At the back of a fibre plug, one piece has to clamp the cable's aramid yarn and also its PVC jacket, against a pull of 100 N. Measured back from a flange, a zinc post has a waist 3.4 in diameter to 1.4, then is 3.8 with shallow grooves to 5.2; yarn 0.1 thick covers it from 1.6. The jacket, 3.3 outside and 2.2 inside, begins at 6.6, with yarn and a 1.5 steel spiral inside it. The piece waits on the jacket while the cable is stripped and is fixed afterwards; a rubber boot is then pushed over it. 400,000 a year.

It must slide freely first and hold for good afterwards, so I make a stepped tube in 3003-H14 aluminium that is crimped in place. It is cold-formed from wire and pierced, with an even 0.35 wall, a coned step and no undercut.

As formed, the wide part is 4.9 by 4.2 bore and 6.6 long, and passes over post and yarn. The neck is 4.2 by 3.5 bore and 3.5 long, 0.1 clear of the jacket all round. Crimping closes the wide part to a 4.0 bore, tight on the yarn, and its mouth to 3.4 in the waist, so that it can't slide off the post. The neck closes to 3.0, which presses jacket and yarn onto the steel spiral. Its last 0.6 flares back to 3.5, so no sharp edge cuts the jacket where the cable bends.

The model, in OpenSCAD:

```openscad
// Crimp sleeve, drawn as crimped into the post's waist, onto the yarn and onto the jacket.
//
// For its shape as cold-formed, set mouth and bore to SLEEVE_BORE and neck to NECK_BORE.

$fn = 96;

EDGE = 0.2;
FRAME_AT = 2.0;
FRAME_L = 21.7;
OVERTRAVEL = 0.3;  // the post's flange stands this far behind the plug's frame
FRAME_END = FRAME_AT + FRAME_L;
FLANGE_AT = FRAME_END + OVERTRAVEL;
FLANGE_L = 0.8;
POST_AT = FLANGE_AT + FLANGE_L;
POST_D = 3.8;
WAIST_D = 3.4;
WAIST_L = 1.4;
SLEEVE_D = 4.9;
SLEEVE_BORE = 4.2;
SLEEVE_L = 6.6;
SLEEVE_CONE = 0.8;
NECK_D = 4.2;
NECK_BORE = 3.5;
NECK_L = 3.5;
NECK_CRIMP_D = 3.0;  // squeezes jacket and yarn onto the armour
NECK_BELL = 0.6;  // its end stays bell-mouthed
SLEEVE_AT = POST_AT;
YARN_AT = POST_AT + WAIST_L + EDGE;  // where it is cut
YARN_T = 0.1;  // its thickness under the crimps

// The outside diameter of a tube after it is crimped down to a smaller bore.
function crimped(outside, bore, new_bore) =
    sqrt(pow(outside, 2) - pow(bore, 2) + pow(new_bore, 2));

// A sketch of [diameter, z] corners, to be revolved about z.
module round_profile(corners) {
    polygon([for (c = corners) [c[0] / 2, c[1]]]);
}

mouth = WAIST_D;
bore = POST_D + 2 * YARN_T;
neck = NECK_CRIMP_D;

lip = crimped(SLEEVE_D, SLEEVE_BORE, mouth);
outside = crimped(SLEEVE_D, SLEEVE_BORE, bore);
pinch = crimped(NECK_D, NECK_BORE, neck);
yarn = YARN_AT - SLEEVE_AT;
step = WAIST_L - EDGE;
cone = SLEEVE_L - SLEEVE_CONE;
end = SLEEVE_L + NECK_L;

module sleeve() {
    rotate_extrude()
        round_profile([
            [mouth, 0], [lip, 0], [lip, step], [outside, yarn], [outside, cone], [pinch, SLEEVE_L],
            [pinch, end - NECK_BELL], [NECK_D, end], [NECK_BORE, end], [neck, end - NECK_BELL],
            [neck, SLEEVE_L], [bore, cone], [bore, yarn], [mouth, step]
        ]);
}

sleeve();
```
